- Shelters a drone's flight controller and radio from rain, spray and hosing from above; lifts off for service.
- Datum: middle of the front cross beam's inner face; y forward, z up.
- Beam: 26 mm deep, top at z = 30, with M5 threads at x = ±80, y = 13.
- A lower cover meets it at z = 0. Two 4.2 x 16 tapping screws come up through that cover at x = ±41, y = 218.
- Wiring inside needs room up to z = 50 as far as y = 160.
- An arm's hinge root leaves on each side from x = ±98 outward, up to about z = 44. Beside it a side rail ends just behind the beam, at x = ±156 to ±176, up to about z = 45.
- Behind the beam stands the tank, which is weighed and must not be touched: its front is at y = -9, from about z = 50 up.
- Carries two positioning antennas with M8 studs, upright and at least 250 mm apart, with open sky.
- Loads: wind, handling, and hands on the antennas.
- 2,000 a year.

At 2,000 a year a moulded shell pays if its tool stays simple, so every feature here opens straight up or down and the mould needs no slides. PC-ABS takes knocks and holds its shape in the sun's heat; it must be a UV-stabilised grade, since plain PC-ABS turns brittle outdoors.

The wall is 2.5 mm. Flat facets meet in 5 mm rounded creases, which stiffen the shell without ribs, and the near-upright faces lean 1.5° for release. The top is flat at z = 84, and the nose and sides slope away from it.

Two wells bring the wall down onto the beam's top, where the M5 screws clamp it directly. At the front, two 8 mm bosses take the tapping screws from below, so no hole there faces the rain. Side notches 52 mm high clear the hinge roots by about 8 mm and the side rails by about 7 mm. The antennas stand in 8.4 mm holes on the flat top, 272 mm apart.

CAD program (CadQuery, mm):

```python
"""Nose upper cover. The origin is the brief's datum, but turned half round: -y points forward."""

import cadquery as cq
from math import cos, radians, sin, tan

BEAM_H = 60
BEAM_HOLES_X, BEAM_HOLES_Y = (44, 80), -13
WING_END = 98
REACH, HALF, TOP, SHOULDER = 240, 186, 84, 60
WALL, CREASE, BACK_HALF, CORNER, BELT, ROOF, BAY_WALL = 2.5, 5, 66, 20, 8, 34, 5
SEAM_SCREWS = (41, 22)
GNSS_AT = (136, -48)
BOTH = (1, -1)


def slope(angle):
    return tan(radians(angle))


def polar(r, angle):
    return r * cos(radians(angle)), r * sin(radians(angle))


def cone(at, d, length, draft):
    """An upright cone, narrowing by the draft as it rises."""
    return cq.Solid.makeCone(d / 2, d / 2 - length * slope(draft), length, cq.Vector(*at), cq.Vector(0, 0, 1))


def faceted(facets, radius, inset=0):
    """A convex body, symmetric about x = 0, with rounded creases. A facet is (bearing of its normal from -y toward +x, its rise, a point on it)."""
    core = cq.Workplane().box(2000, 2000, 2000)
    for bearing, rise, (x, y, z) in facets:
        for side in BOTH if bearing % 180 and abs(rise) < 90 else (1,):
            level, up = polar(1, rise)
            normal = cq.Vector(side * level * sin(radians(bearing)), -level * cos(radians(bearing)), up)
            plane = cq.Plane(origin=cq.Vector(side * x, y, z) - normal * radius, normal=normal)
            core = core.cut(cq.Workplane(plane).rect(6000, 6000).extrude(6000))
    return core.union(core.solids().shell(radius - inset))


def cover_facets():
    back, cheek, flank = (0, -REACH), (BACK_HALF, -REACH), (HALF, 0)
    edge = (HALF - 10, (HALF - 10 - BACK_HALF) * slope(CORNER) - REACH)
    return [
        (0, 1.5, (*back, 0)),
        (CORNER, 1.5, (*cheek, 0)),
        (55, 1.5, (*edge, 0)),
        (90, 1.5, (*flank, 0)),
        (180, 1.5, (0, BAY_WALL, 0)),
        (0, -90, (0, 0, -20)),
        (0, ROOF, (*back, BELT)),
        (CORNER, ROOF, (*cheek, BELT)),
        (90, 7, (*flank, BELT)),
        (90, 34, (HALF - 6, 0, SHOULDER)),
        (0, 90, (0, 0, TOP)),
    ]


def cover_body(inset=0):
    """The cover as a solid, with its screw wells; with an inset, the room inside it."""
    body = faceted(cover_facets(), CREASE, inset).intersect(
        cq.Workplane().box(1000, 1000, 200, centered=(True, True, False))
    )
    for s in BOTH:
        at = (s * BEAM_HOLES_X[1], BEAM_HOLES_Y, BEAM_H / 2 + WALL - inset)
        body = body.cut(cone(at, 10.5 + 1.6 * inset, 120, -1))
    return body


shell = cover_body().cut(cover_body(WALL))

# seam screw bosses
boss_room = cover_body(WALL / 2)
for s in BOTH:
    at = (s * SEAM_SCREWS[0], SEAM_SCREWS[1] - REACH, 0)
    shell = shell.union(boss_room.intersect(cone(at, 8, 60, -0.6)))
    shell = shell.cut(cone(at, 3.5, 34, 0.5))

# beam screw holes and GNSS holes
shell = shell.cut(
    cq.Workplane("XY", origin=(0, 0, BEAM_H / 2))
    .pushPoints([(s * BEAM_HOLES_X[1], BEAM_HOLES_Y) for s in BOTH])
    .circle(5.8 / 2)
    .extrude(WALL)
)
shell = shell.cut(
    cq.Workplane("XY", origin=(0, 0, TOP - WALL))
    .pushPoints([(s * GNSS_AT[0], GNSS_AT[1]) for s in BOTH])
    .circle(8.4 / 2)
    .extrude(WALL)
)

# The openings for the hinge roots.
for s in BOTH:
    shell = shell.cut(
        cq.Workplane("XY")
        .center(s * (WING_END - 5 + 230) / 2, (-76 + 40) / 2)
        .rect(230 - (WING_END - 5), 40 + 76)
        .extrude(52, taper=3)
    )

result = shell
```
